We need the anticlockwise propeller (seen from above) for a quadcopter, in the trade's 10 x 5 size: 254 mm across, 127 mm pitch.

It sits on a 14 mm serrated metal seat, over a 5 mm shaft that stands 16 mm above the seat. Round the seat lies the motor's bell, 37.3 mm across, which slopes from 0.8 mm below the seat to 2 mm below it at the rim. An M5 lock nut, 7.1 mm high with an 11.8 mm flange, clamps it, and the seat drives it. It should lift 45 N at 14,500 rpm for about 0.9 N m. The next disc passes only 6 mm away, so it must not grow. Blades hit grass and are replaced often, so it has to be cheap. 4,000 a year.

A cheap, twisted shape at this number is a moulding. Glass-filled nylon, PA6-GF30, is stiff enough to hold the blade's shape and tough enough for grass.

Three blades share the lift within the fixed diameter. The widest chord is about 21 mm, near 50 mm radius, and thickness, measured along the shaft, falls from 3.6 mm at the root to 1.1 mm at the tip. The pitch is true from about 50 mm outward; nearer the hub the blade angle is held to 22 degrees, so that the root stays shallow.

The hub is 18 mm across and 8 mm high, which leaves the nut its full thread. Six pockets from below keep the hub's walls near 2 mm, so they cool evenly, and its sides have 2 degrees of draft above and below an upright band. The band runs from 0.8 to 5.4 mm above the seat, from the height of the blades' trailing edges to that of their leading edges, and the mould parts within it. If the draft met at mid-height instead, it would face the wrong way above each trailing edge and below each leading edge, and catch the mould by up to 0.1 mm. The band has no draft, so the mould is polished there along its line of opening. The pockets leave the seat only the wall round the bore and six ribs to bite. That grip, and the blade roots at full speed, need a spin test.

The model, in CadQuery:

```python
"""Propeller CCW."""

import math
import cadquery as cq

PROP_R, PROP_PITCH, BLADES = 127, 127, 3
HUB_D, HUB_H, HUB_BORE, HUB_DRAFT = 18, 8, 5.1, 2
BAND_LOW, BAND_HIGH = 0.8, 5.4  # the hub's side is upright between the heights of the blades' trailing and leading edges, so it can't catch the mould
CORE_IN, CORE_OUT, CORE_RIB, HUB_ROOF = 4.4, 7, 2, 2.2  # cored from below
BLADE_Z, ROOT_SLOPE, EDGE_LAND, CAMBER = 3.1, 22, 0.6, 0.065  # gives 45 N at 14,500 rpm
BLADE_ROWS = [  # radius, leading edge, trailing edge, thickness
    (5, 6, -5, 3.6), (12, 7.7, -5.6, 3.6), (19, 9.1, -6.5, 3.5), (27, 10, -7.9, 3.3), (38, 10.6, -9.2, 3), (51, 11.1, -8.8, 2.7), (63, 11.2, -7.7, 2.4), (76, 10.9, -6.5, 2.2),
    (89, 10.2, -5.4, 1.9), (102, 8.8, -4.4, 1.7), (113, 6.9, -3.6, 1.4), (120, 5.3, -3.2, 1.3), (124.5, 3.8, -2.9, 1.2), (PROP_R, 1.4, -2.7, 1.1)]


def sector(inner, outer, count, rib, corner):
    """One of count openings in a ring, about +x, between ribs of even width."""
    def end(r, side):
        angle = side * (math.pi / count - math.asin(rib / 2 / r))
        return r * math.cos(angle), r * math.sin(angle)

    return (
        cq.Sketch()
        .arc(end(outer, -1), (outer, 0), end(outer, 1))
        .segment(end(outer, 1), end(inner, 1))
        .arc(end(inner, 1), (inner, 0), end(inner, -1))
        .segment(end(inner, -1), end(outer, -1))
        .assemble()
        .vertices()
        .fillet(corner)
    )


def blade_line(row, sense):
    """Points (y, z, thickness) of the camber line at one radius, from the leading to the trailing edge."""
    r, lead, trail, thick = row
    slope = min(PROP_PITCH / (2 * math.pi * r), math.tan(math.radians(ROOT_SLOPE)))
    chord, line = lead - trail, []
    for u in (0, 0.05, 0.15, 0.3, 0.5, 0.75, 1):
        y = lead - u * chord
        fullness = 2.6 * math.sqrt(u) * (1 - u)
        line.append((sense * y, BLADE_Z + (0.5 - u) * chord * slope + 4 * CAMBER * chord * u * (1 - u), EDGE_LAND + (thick - EDGE_LAND) * fullness))
    return line


def blade_section(row, sense):
    line, steps = blade_line(row, sense), [0, 0.08, 0.19, 0.33, 0.52, 0.76, 1]
    back, face = ([cq.Vector(row[0], y, z + way * t / 2) for y, z, t in line] for way in (1, -1))
    return cq.Wire.assembleEdges([
        cq.Edge.makeSpline(back, parameters=steps),
        cq.Edge.makeLine(back[-1], face[-1]),
        cq.Edge.makeSpline(face, parameters=steps),
        cq.Edge.makeLine(face[0], back[0]),
    ])


sense = 1

draft = math.tan(math.radians(HUB_DRAFT))
blade = cq.Workplane(obj=cq.Solid.makeLoft([blade_section(row, sense) for row in BLADE_ROWS]))
prop = (
    cq.Workplane("XZ")
    .polyline([
        (0, 0), (HUB_D / 2 - BAND_LOW * draft, 0), (HUB_D / 2, BAND_LOW), (HUB_D / 2, BAND_HIGH),
        (HUB_D / 2 - (HUB_H - BAND_HIGH) * draft, HUB_H), (0, HUB_H)])
    .close()
    .revolve(360, (0, 0), (0, 1))
    .faces("<Z").workplane()
    .hole(HUB_BORE)
)
for i in range(BLADES):
    prop = prop.union(blade.rotate((0, 0, 0), (0, 0, 1), i * 360 / BLADES))

core = (
    cq.Workplane("XY")
    .placeSketch(sector(CORE_IN, CORE_OUT, 2 * BLADES, CORE_RIB, 0.8))
    .extrude(HUB_H - HUB_ROOF, taper=1)
)
for i in range(2 * BLADES):
    prop = prop.cut(core.rotate((0, 0, 0), (0, 0, 1), i * 180 / BLADES))

result = prop
```
